- Carries two unbalanced weights that shake a stone screen, and passes torque on to a second shaft. It turns at 970 rpm, 985 rpm when empty.
- Datum: the middle between its two bearings. Both ends are alike.
- Bearing inner rings: bore 120 mm, 8 to 80 mm from the datum, located against the shaft.
- Seal ring: bore 120 mm, 80 to 118 mm.
- Weight: bore 100 mm, 118 to 175 mm, key 28 x 16 x 50 mm. It pulls with 53 kN at 154 mm. Both weights must hang the same way.
- Coupling hub: bore 60 mm, 175 to 252 mm, key 18 x 11 x 63 mm. A plate and one M16 screw in the shaft's end press hub, weight, seal ring and bearing ring together.
- Torque: 148 N m rated, 310 N m peak, entering at one hub.
- Bearing life: 20,000 h, in grease.
- 40 a year.

Bending governs. Each weight pulls about 110 mm beyond the middle of its bearing: 53 kN x 110 mm = 5.8 kN m, which is 34 MPa at 120 mm diameter. The pull turns with the shaft, so this stress hardly reverses. Torque adds little: 310 N m on a 60 mm stub, taken as 53 mm for its keyway, is 11 MPa.

The shaft is 500 mm long, turned from quenched and tempered 42CrMo4 bar, then keyed and ground. A collar 150 mm across and 16 mm wide locates both inner rings. Their seats are 120.02 mm for a press fit. Beyond them the diameter falls to 119.94, 99.97 and 59.97 mm, so each part slides on over the smaller steps.

Each of these steps ends 2 mm short of the part over it, so the M16 screw squeezes the stack, not the shaft. Roots have 3 mm fillets. All four keyways lie in one line, which makes the weights hang alike.

The part in CadQuery (millimetres):

```python
"""Drive shaft."""

import cadquery as cq

BEARING_BORE = 120
BEARING_B = 72
SHAFT_FIT = 0.02
HUB_PLAY = 0.03
COLLAR = 8
COLLAR_D = 150
BEARING_END = COLLAR + BEARING_B
SEAT_ROOT_R = 3
BLOCK_FROM = 118
BLOCK_TO = 175
BLOCK_BORE = 100
CLAMP_GAP, STUB_D, STUB_TO = 2, 60, 250
LAND_TO, PLAIN_TO = BLOCK_FROM - CLAMP_GAP, BLOCK_TO - CLAMP_GAP  # each step of the shaft stops short of what is clamped on it
TAPPED_CENTRE_D = 20  # mouths of the 60 degree centres
BLOCK_KEY = (28, 16, 50, 10, 6.4)
STUB_KEY = (18, 11, 63, 7, 4.4)
BLOCK_KEY_AT, STUB_KEY_AT = 144.5, 212
EDGE = 1
LEAD = 2
PITCH = {6: 1, 8: 1.25, 10: 1.5, 12: 1.75, 16: 2, 20: 2.5, 24: 3}
TAP_DEPTH = {8: 16, 10: 24, 12: 26, 16: 40}  # of blind threads


def tap_drill(d):
    """Diameter and depth of the hole for a blind thread."""
    return round(d - PITCH[d], 1), TAP_DEPTH[d] + 3 * PITCH[d]


seat, land, block, stub = (BEARING_BORE + SHAFT_FIT) / 2, (BEARING_BORE - 2 * HUB_PLAY) / 2, (BLOCK_BORE - HUB_PLAY) / 2, (STUB_D - HUB_PLAY) / 2
outer = [
    (COLLAR_D / 2, COLLAR - EDGE),
    (COLLAR_D / 2 - EDGE, COLLAR),
    (seat, COLLAR),
    (seat, BEARING_END - EDGE),
    (land, BEARING_END),
    (land, LAND_TO - LEAD),
    (land - LEAD, LAND_TO),
    (block, LAND_TO),
    (block, PLAIN_TO - LEAD),
    (block - LEAD, PLAIN_TO),
    (stub, PLAIN_TO),
    (stub, STUB_TO - LEAD),
    (stub - LEAD, STUB_TO),
]
inner = [(r, -z) for r, z in outer[::-1]]
roots = [(seat, COLLAR), (block, LAND_TO), (stub, PLAIN_TO)]


def at_root(edge):
    return any(abs(edge.radius() - r) < 1e-3 and abs(abs(edge.Center().z) - z) < 1e-3 for r, z in roots)


part = (
    cq.Workplane("XZ")
    .polyline([(0, -STUB_TO), *inner, *outer, (0, STUB_TO)])
    .close()
    .revolve(360, (0, 0), (0, 1))
    .edges("%CIRCLE")
    .filter(at_root)
    .fillet(SEAT_ROOT_R)
)

for d, key, at in ((BLOCK_BORE, BLOCK_KEY, BLOCK_KEY_AT), (STUB_D, STUB_KEY, STUB_KEY_AT)):
    keyways = (
        cq.Workplane("ZX")
        .workplane(offset=d / 2 - key[3])
        .pushPoints([(-at, 0), (at, 0)])
        .slot2D(key[2], key[0])
        .extrude(key[1])
    )
    part = part.cut(keyways)

for tip in ("<Z", ">Z"):
    # also takes an eye bolt
    part = part.faces(tip).workplane().cskHole(16, TAPPED_CENTRE_D, 60, depth=TAP_DEPTH[16])
    part = part.faces(tip).workplane().hole(*tap_drill(16))

result = part
```
